- Closes the top of a sheet-metal housing over a drive motor at the end of a machine's bridge.
- Datum: the housing's outer face, measured inward, and its top edge, measured down.
- Housing: a U of 2 mm sheet, 320 mm wide inside, with inside corners of radius 8. Its top edges run level for 133 mm, then fall 45 mm over the next 58, to the open side.
- A 200 mm square beam enters by the open side, up to 122 mm from the outer face. Its top lies 35 mm down.
- The motor's top is 47 mm down.
- The housing's sides must still spring apart at the open edge when it is pushed on; its screws sit 151 mm inward.
- Spray and marble dust; no load. 40 a year.

This is a cover and carries nothing, so 2 mm DC01 to match the housing is enough: laser-cut, folded once, then welded in and powder-coated with it.

The lid drops between the housing's sides. It is 320 mm wide, and its two outer corners have the housing's 8 mm inside radius, so the seam closes without filler.

The fold lies where the housing's edge starts to fall, and the flap follows that slope for only 60% of its run. Carried to the end, its underside would reach almost 47 mm down, nearly 12 mm into the beam. Stopped here, it clears the beam by about 6 mm and leaves a small gap at the open side.

The weld seams end 100 mm short of the screws. Welded right along, the sides could not spring over what they are screwed to.

CAD program (CadQuery, mm):

```python
"""Housing lid. x runs outward, with the housing's outer face at x = 128; z = 0 is the housing's top edge."""

import math

import cadquery as cq

SHEET = 2
HOUSING_X = (-63, 128)
HOUSING_L = 324
HOUSING_R = 8
HOUSING_BEVEL = (58, 45)

# Its weld seams stop 100 short of the housing's screws, so that the housing's sides can spring apart
(run, fall), crease, side = HOUSING_BEVEL, HOUSING_X[0] + HOUSING_BEVEL[0], HOUSING_L / 2 - SHEET
bend = math.atan2(fall, run)
outer = (crease, 0)
inner = (crease + SHEET * math.tan(bend / 2), -SHEET)
tip = (crease - 0.6 * run, -0.6 * fall)

result = (
    cq.Workplane("XZ")
    .polyline([
        (HOUSING_X[1] - SHEET, 0),
        outer,
        tip,
        (tip[0] + SHEET * math.sin(bend), tip[1] - SHEET * math.cos(bend)),
        inner,
        (HOUSING_X[1] - SHEET, -SHEET),
    ])
    .close()
    .extrude(side, both=True)
    .edges(cq.selectors.NearestToPointSelector((inner[0], 0, inner[1])))
    .fillet(SHEET)
    .edges(cq.selectors.NearestToPointSelector((outer[0], 0, outer[1])))
    .fillet(2 * SHEET)
    .faces(">X")
    .edges("|Z")
    .fillet(HOUSING_R)
)
```
